An emergency stop button sits on top of a robot's mast. This housing holds it there and hides its contacts.

Datum: the mast's axis and its upper end, z up.
- Mast: aluminium tube, 20 mm outside and 17 mm inside, cut square.
- A flat lid, 46 mm across, closes the top. Three 2.2 mm tapping screws hold it, evenly spaced on a 38 mm circle; they reach about 7 mm below the lid.
- The button hangs from the lid: 16 mm in diameter, with a nut 19 mm across flats, reaching 25 mm below the lid's underside. Its leads need at least 10 mm more to turn.
- Two 2.5 mm leads go down inside the mast.
- Loads: a hard slap from above, and 50 N sideways, 62 mm above the mast's end.
- It must be recognised as an emergency stop from every side.

A slap should go straight into the mast, so the housing has a shoulder that bears on the tube's end. Below it an 18 mm spigot, 16.8 mm in diameter, is bonded into the bore with 0.1 mm of glue a side.

The sideways push puts 50 x 62 = 3.1 N m into the spigot. With an 11 mm way through it for the leads, its section modulus is 380 mm³, so the stress is 8 MPa. PA12 carries that.

Above the mast the wall flares at 45° to a 46 mm cup, the size of the lid. The cup is 40 mm high. With a 2 mm floor, that leaves 13 mm under the button for the leads. Walls are 2 mm, and three bosses take the lid's screws in 1.7 mm pilot holes. It is printed on its rim, in yellow, the usual ground colour behind a red stop button.

CAD program (FreeCAD, mm):

```python
"""Stop housing."""

import math

import FreeCAD as App
import Part
from FreeCAD import Vector

LEAD = 0.5
TAPPING_PILOT = 1.7
GLUE_PLAY = 0.1                             # glue round the spigot, a side
STOP_CUP = (46, 40)
STOP_WALL = 2
STOP_LID_T = 3
STOP_SPIGOT = 18
STOP_WAY = 7
MAST_D = 20
MAST_WALL = 1.5
MAST_TOP = 690


def polar(r, angle):
    return r * math.cos(math.radians(angle)), r * math.sin(math.radians(angle))


def circle_of(at, pcd, count, start=0):
    return [at + Vector(*polar(pcd / 2, start + 360 * k / count), 0) for k in range(count)]


def sunk_by(places, depth):
    return [p - Vector(0, 0, depth) for p in places]


def posts(places, d, height):
    """Round bosses that stand on the places."""
    return [Part.makeCylinder(d / 2, height, p) for p in places]


def holes(places, d, depth):
    return [Part.makeCylinder(d / 2, depth, p) for p in sunk_by(places, depth)]


STOP_PLACE = Vector(0, 0, MAST_TOP + STOP_CUP[1] + STOP_LID_T)
STOP_SCREWS = circle_of(STOP_PLACE, STOP_CUP[0] - 8, 3, 90)


def make_stop_housing():
    """Bonded into the top of the mast, which takes the blow lengthwise and carries the two leads down. Here z = 0 lies 690 below the mast's upper end."""
    r, spigot, way, top = STOP_CUP[0] / 2, MAST_D / 2 - MAST_WALL - GLUE_PLAY, STOP_WAY / 2 + 2, MAST_TOP + STOP_CUP[1]
    flare, end = MAST_TOP + r - MAST_D / 2, MAST_TOP - STOP_SPIGOT
    profile = [(way, end), (spigot - LEAD, end), (spigot, end + LEAD), (spigot, MAST_TOP), (MAST_D / 2, MAST_TOP), (r, flare), (r, top),
               (r - STOP_WALL, top), (r - STOP_WALL, flare + 1), (MAST_D / 2 - 1, MAST_TOP + STOP_WALL), (way, MAST_TOP + STOP_WALL)]
    points = [Vector(x, 0, z) for x, z in profile]
    face = Part.Face(Part.makePolygon(points + points[:1]))
    body = face.revolve(Vector(0, 0, 0), Vector(0, 0, 1), 360)
    body = body.multiFuse(posts(sunk_by(STOP_SCREWS, STOP_LID_T + 10), 6.4, 10)).removeSplitter()
    return body.cut(holes(sunk_by(STOP_SCREWS, STOP_LID_T), TAPPING_PILOT, 8))


result = make_stop_housing()
Part.show(result)
```
